- The body of a 3 kW servo motor: it holds the stator and joins the two end shields.
- Datum: front shield's face. The rear shield's face is 226 mm behind.
- Stator: 98 mm across, core from 22 to 188 mm, glued in. It must lose its heat through this part.
- Each shield has a 100 mm spigot, up to 5 mm long, and four M5 screws on a 111 mm circle, at 21° and every 90° from there. They reach about 10 mm in.
- Four M8 mounting screws stand outside, on a 130 mm circle at 45°. Their heads are 13 mm wide.
- The shields are 116 mm across.
- Torque: 10 N m steady, about 25 at peak.
- Two shorter motors, 205 and 120 mm between shields, use the same stator diameter.
- 1,500 a year of this length.

Three motor lengths with one stator diameter call for one extruded profile, sawn to length: 4,500 pieces a year share the die. 6063 extrudes well and carries heat to the outside.

The profile is 116 mm across its flats. The corners are cut back to 56.5 mm from the axis, because the mounting screws' heads begin at 58.5 mm. Between flat and cut corner the metal is thickest, and there the M5 threads sit, with 3 mm of wall on either side. A small flute runs down each corner.

The extruded bore is 97.3 mm. It is opened to 98.1 for the glued stator, and each end gets a 100 mm seat, 6 mm deep, for the shield's spigot. Boring takes out the profile's unevenness and lines up the stator with both shields, which carry the shaft bearings. The threads are 13 mm deep.

The model, in build123d:

```python
"""Long motor housing."""

import math
from collections import namedtuple
from build123d import *

LEAD_IN = 0.5
PITCH = {3: 0.5, 4: 0.7, 5: 0.8, 6: 1, 8: 1.25, 10: 1.5, 12: 1.75, 16: 2}  # ISO 261, coarse
CENTRE = [(0, 0)]
CUT = Mode.SUBTRACT


def polar(radius, angle, centre=(0, 0)):
    return centre[0] + radius * math.cos(math.radians(angle)), centre[1] + radius * math.sin(math.radians(angle))


def ring(pcd, count, start=0, centre=(0, 0)):
    return [polar(pcd / 2, start + 360 * k / count, centre) for k in range(count)]


def swung(places, angle, centre=(0, 0)):
    """Spots or circles turned about the origin, then moved to a centre."""
    c, s = polar(1, angle)
    return [(centre[0] + a * c - b * s, centre[1] + a * s + b * c, *rest) for a, b, *rest in places]


def point(side, spot, level):
    """A spot is (y, z) across X, (x, z) across Y and (x, y) across Z; the level lies along that axis. An angle is the side +X, turned about Z; a rotation is +Z, turned by it."""
    a, b = spot
    if isinstance(side, Location):
        return (side * Pos(a, b, level)).position
    if not isinstance(side, str):
        return Vector(*swung([(level, a)], side)[0], b)
    return Vector({"X": (level, a, b), "Y": (a, level, b), "Z": (a, b, level)}[side[-1]])


def way(side):
    return point(side, (0, 0), -1 if side in ("-X", "-Y", "-Z") else 1)


def rising(side):
    """The way in which a side's levels grow."""
    return point(side, (0, 0), 1)


def plane(side, spot=(0, 0), level=0):
    return Plane(point(side, spot, level), point(side, (1, 0), 0), way(side))


def on(side, spot=(0, 0), level=0):
    """The place of a piece whose Z points to that side."""
    return plane(side, spot, level).location


def arcs(circles):
    """Start, middle and end of each arc of a taut band round circles (a, b, r), counter-clockwise; a negative radius is a hollow."""
    normals = []
    for (a, b, r), (c, d, s) in zip(circles, circles[1:] + circles[:1]):
        normals.append(math.degrees(math.atan2(d - b, c - a) - math.acos((r - s) / math.hypot(c - a, d - b))))
    found = []
    for (a, b, r), start, end in zip(circles, normals[-1:] + normals, normals):
        turn = (end - start) % 360 if r > 0 else -((start - end) % 360)
        found.append([polar(r, start + turn * part, (a, b)) for part in (0, 0.5, 1)])
    return found


def band(axis, circles, level):
    """The face inside that band, across an axis."""
    if len(circles) == 1:
        return Face(Wire.make_circle(circles[0][2], plane(axis, circles[0][:2], level)))
    corners = [[point(axis, p, level) for p in arc] for arc in arcs(circles)]
    edges = []
    for arc, following in zip(corners, corners[1:] + corners[:1]):
        if (arc[0] - arc[2]).length > 1e-6:
            edges.append(Edge.make_three_point_arc(*arc))
        edges.append(Edge.make_line(arc[2], following[0]))
    return Face(Wire(edges))


def pad(axis, circles, start, end, mode=Mode.ADD):
    extrude(band(axis, circles, start), end - start, dir=rising(axis), mode=mode)


def boss(axis, spots, d, start, end, mode=Mode.ADD):
    extrude([band(axis, [(*spot, d / 2)], start) for spot in spots], end - start, dir=rising(axis), mode=mode)


def spun(axis, profile, spot=(0, 0), mode=Mode.ADD):
    """A revolve of a closed profile of (radius, level) or (radius, level, fillet)."""
    wire = Wire.make_polygon([point(axis, (spot[0] + p[0], spot[1]), p[1]) for p in profile])
    section = Face(wire)
    for r, level, *radius in profile:
        if radius:
            corner = section.vertices().sort_by_distance(point(axis, (spot[0] + r, spot[1]), level))[0]
            section = section.fillet_2d(radius[0], [corner])
    revolve(section, Axis(point(axis, spot, 0), way(axis)), mode=mode)


Cut = namedtuple("Cut", "kind name where d top floor cored pitch", defaults=[0])


def faced(name, circles, top, floor, rim=0):
    """An open face; with a rim, there is metal only so far in from the outline."""
    return Cut("face", name, circles, 0, top, floor, rim)


def seat(name, spots, d, top, floor, cored=0):
    """A fine bore (H7 on its size) with a lead-in."""
    return Cut("seat", name, spots, d, top, floor, cored)


def bored(name, spots, d, top, floor):
    """A hole that is there already, taken to size by the boring head."""
    return Cut("bore", name, spots, d, top, floor, 0)


def tapped(name, spots, d, top, floor, pitch=None):
    return Cut("tap", name, spots, d, top, floor, 0, pitch or PITCH[d])


def pilot_hole(cut):
    """Diameter and full depth of the drilled hole under a cut."""
    depth = abs(cut.top - cut.floor)
    if cut.kind == "tap":
        return round(cut.d - cut.pitch, 1), depth + 3 * cut.pitch
    return round(cut.d, 1) - 0.15 if cut.kind == "ream" else cut.d, depth


def hole_tool(cut):
    """What a round cut takes away, from z = 0 downward."""
    r, depth = cut.d / 2, abs(cut.top - cut.floor)
    wall = [(r + LEAD_IN, 0), (r, -LEAD_IN), (r, -depth)] if cut.kind == "seat" else [(r, 0), (r, -depth)]
    tip = -depth
    if cut.kind in ("drill", "tap", "ream"):
        core, deep = pilot_hole(cut)
        wall += [(core / 2, -depth), (core / 2, -deep)] if deep > depth else []
        tip = -deep - core / 2 * math.tan(math.radians(20))
    return Solid.revolve(Face(Wire.make_polygon([(x, 0, z) for x, z in [(0, 0), *wall, (0, tip)]])), 360, Axis.Z)


def machine(cuts):
    """Takes the cuts of each side from the piece that is being built."""
    for side, listed in cuts.items():
        for cut in listed:
            if cut.kind in ("face", "pocket"):
                pad(side, cut.where, cut.top, cut.floor, CUT)
            elif cut.kind == "spigot":
                lead = math.copysign(LEAD_IN, cut.floor - cut.top)
                spun(side, [(cut.d / 2 - LEAD_IN, cut.top), (cut.d / 2, cut.top + lead), (cut.d / 2, cut.floor), (cut.cored / 2, cut.floor), (cut.cored / 2, cut.top)], mode=CUT)
            elif cut.kind == "chamfer":
                start, end = (point(side, spot, cut.top) for spot in cut.where)
                corners = [Plane(start, way(side), end - start).from_local_coords(p) for p in ring(2 * abs(cut.top - cut.floor), 4)]
                add(Solid.extrude(Face(Wire.make_polygon(corners)), end - start), mode=CUT)
            else:
                tool = hole_tool(cut)
                add([on(side, spot, cut.top) * tool for spot in cut.where], mode=CUT, clean=False)


def machined(casting, cores, *cut_lists):
    with BuildPart() as piece:
        add(casting)
        for core in cores:
            add(core, mode=CUT)
        for cuts in cut_lists:
            machine(cuts)
    return piece.part


MOTOR_SIDE = 116
MOTOR_FLAT = 44
SHIELD_PILOT = 100
HOUSINGS = {"Long": 226, "Medium": 205, "Short": 120}
STATOR_D = 98
TIE_SPOTS = ring(111, 4, 21)
MOTOR_OUTLINE = [c for turn in range(0, 360, 90) for c in swung([(MOTOR_SIDE / 2 - 7, side * (MOTOR_FLAT / 2 - 3), 7) for side in (-1, 1)], turn)]


def housing_cuts(length):
    return {side: [faced("end", [(0, 0, 68)], end + out, end, 22), seat("shield seat", CENTRE, SHIELD_PILOT, end, end - 6 * out, STATOR_D - 1),
                   bored("stator seat", CENTRE, STATOR_D + 0.1, end - 6 * out, length / 2 - out), tapped("tie screws", TIE_SPOTS, 5, end, end - 13 * out)] for side, end, out in (("-Z", 0, -1), ("+Z", length, 1))}


def motor_profile(length):
    with BuildPart() as piece:
        pad("Z", MOTOR_OUTLINE, -1, length + 1)
        boss("Z", CENTRE, STATOR_D - 0.7, -1, length + 1, CUT)
        boss("Z", ring(114, 4, 45), 4, -1, length + 1, CUT)  # a flute down each corner
    return piece.part


length = HOUSINGS["Long"]

result = machined(motor_profile(length), [], housing_cuts(length))
```
